A tilting camera head has a pod on each side of one servo. The spindle goes through the servo's hollow shaft and makes the lamp pod follow the camera pod. 40 a year; rain outside.

Datum: the inside of the camera pod's wall; z toward the lamp pod.
- Camera pod wall: 3 thick, hole 12.6. Behind it the servo's output, 32 across, has four M3 threads on a 24 circle.
- Servo bore: 13, from z 3 to 41.
- Lip seal for a 12 shaft at z 49 to 52.
- Lamp pod wall: PA12, z 57 to 60. Its hole is 10.4 with two flats 8.8 apart; an M10 × 1 nut, 5 high, holds it.
- Two leads, 3 and 1.5 thick, pass through the middle.

If the lamp pod jams, the servo's full 4.5 N m goes through.

Four screws should hold camera pod and spindle together, so the spindle has a 32 mm flange, 3 mm thick, that clamps the pod's wall against the servo.

I turn it from 17-4 PH stainless steel (H1025), which the flats need. It weighs 64 g, 42 g more than in 6061-T6, all of it on the tilt axis. The first 6 mm are 12.4 mm across and centre it in the pod's hole; after that it is 12 mm and clears the bore by 0.5 mm all round, and the seal runs on the same diameter. The spindle goes through the seal thread first, and the sharp edge at z 57 would cut the lip: push it through with a tapered sleeve over the thread, 12 mm across where it meets the shoulder, and then take the sleeve off.

At z 57 it steps down to the M10 × 1 thread. The shoulder stops the lamp pod, and two flats 8.5 mm apart keep it from turning, through a steel plate inside its wall. The end stands 2 mm past the nut, at z 69.

The bore is 5 mm, for leads that take 4.5 mm side by side. That leaves the flats as the spindle's weakest section: taken as a tube of 8.5 by 5 mm, 4.5 N m gives about 42 MPa in torsion, well within the steel.

The lamp pod's hole does not hold by itself, though. Each flat is 5.3 mm wide and presses with one half on 3 mm of PA12: 4500 / (2.63² × 3) = 216 MPa, where PA12 yields near 50, so without more the pod turns at about 1 N m at best, apart from the nut's grip. I therefore ask the lamp pod's designer for a plate of 17-4 PH stainless steel (H1025) inside the wall, 2 mm thick and 23 mm across, with flats 8.6 mm apart, so that the spindle meets the plate before the wall. Four countersunk M2.5 screws through the wall on an 18 mm circle hold it, flush with the plate under the nut and set in sealant to keep the rain out. Each screw takes 4500 / (4 × 9) = 125 N, and presses on the 1.5 mm of wall under its head with 125 / (2.5 × 1.5) = 33 MPa, which PA12 bears.

On the plate's 2 mm the flats bear 4500 / (2.63² × 2) = 325 MPa. The thread cut across them leaves 56% of their hold, which makes it 325 / 0.56 = 580 MPa: too much for 6061-T6, but not for this steel, which yields at 1000. The plate also moves the nut out by 2 mm, and the spindle's length allows for that.

The model, in FreeCAD:

```python
"""Tilt spindle. Carries the lamp pod through the servo's bore; z = 0 lies inside the camera pod. M10 x 1 with two flats at the end; 17-4 PH steel, H1025, to bear the torque on them"""

import math
import FreeCAD as App
import Part
from FreeCAD import Vector

SERVO_OUT = 6
SERVO_FLANGE = 32
OUTPUT_PCD = 24
BARREL_HALF = 23
BARREL_WALL = 4
POD_X = -BARREL_HALF + BARREL_WALL - SERVO_OUT
SPINDLE_D, SPINDLE_BORE, SPINDLE_FLANGE_T, SPINDLE_FLATS = 12, 5, 3, 8.5
LAMP_POD_X = 29
METRIC = {3: (0.5, 3.4, 2.5, 5.5), 4: (0.7, 4.5, 3, 7), 5: (0.8, 5.5, 4, 8.5), 6: (1, 6.6, 5, 10), 8: (1.25, 9, 6, 13), 10: (1.5, 11, 8, 16), 12: (1.75, 13.5, 10, 18)}
Z = Vector(0, 0, 1)


def cos(degrees):
    return math.cos(math.radians(degrees))


def sin(degrees):
    return math.sin(math.radians(degrees))


def circle_of(diameter, count, start=0):
    return [(diameter / 2 * cos(start + 360 * k / count), diameter / 2 * sin(start + 360 * k / count)) for k in range(count)]


def half_section(*points):
    """The section (radius, z) of a round piece; a third number chamfers that corner."""
    places = [Vector(point[0], 0, point[1]) for point in points]
    corners = []
    for k, point in enumerate(points):
        here = places[k]
        near = [places[k - 1], places[(k + 1) % len(points)]]
        corners += [here + (p - here).normalize() * point[2] for p in near] if len(point) > 2 else [here]
    return Part.Face(Part.makePolygon(corners + corners[:1]))


def drill(shape, points, out, diameter, depth):
    """Plain holes in a face that looks along out."""
    return shape.cut([Part.makeCylinder(diameter / 2, depth, p, -out) for p in points])


POD_WALL_T = 3
LAMP_PLATE_T = 2  # steel plate inside the lamp pod's wall, which the flats turn
SPINDLE_SEAT = LAMP_POD_X - POD_X + POD_WALL_T

end, bore = SPINDLE_SEAT + POD_WALL_T + LAMP_PLATE_T + 7, SPINDLE_BORE / 2
section = half_section((bore, -SPINDLE_FLANGE_T), (SERVO_FLANGE / 2, -SPINDLE_FLANGE_T, 0.3), (SERVO_FLANGE / 2, 0), (SPINDLE_D / 2 + 0.2, 0), (SPINDLE_D / 2 + 0.2, 6), (SPINDLE_D / 2, 6),
                       (SPINDLE_D / 2, SPINDLE_SEAT), (5, SPINDLE_SEAT), (5, end, 0.7), (bore, end))
spindle = section.revolve(Vector(0, 0, 0), Z, 360)
spindle = drill(spindle, [Vector(x, y, 0) for x, y in circle_of(OUTPUT_PCD, 4, 45)], Z, METRIC[3][1], SPINDLE_FLANGE_T)
spindle = spindle.cut([Part.makeBox(SPINDLE_D, 2, end, Vector(-SPINDLE_D / 2, side * (SPINDLE_FLATS / 2 + 1) - 1, SPINDLE_SEAT)) for side in (-1, 1)])

result = spindle.removeSplitter()
Part.show(result)
```
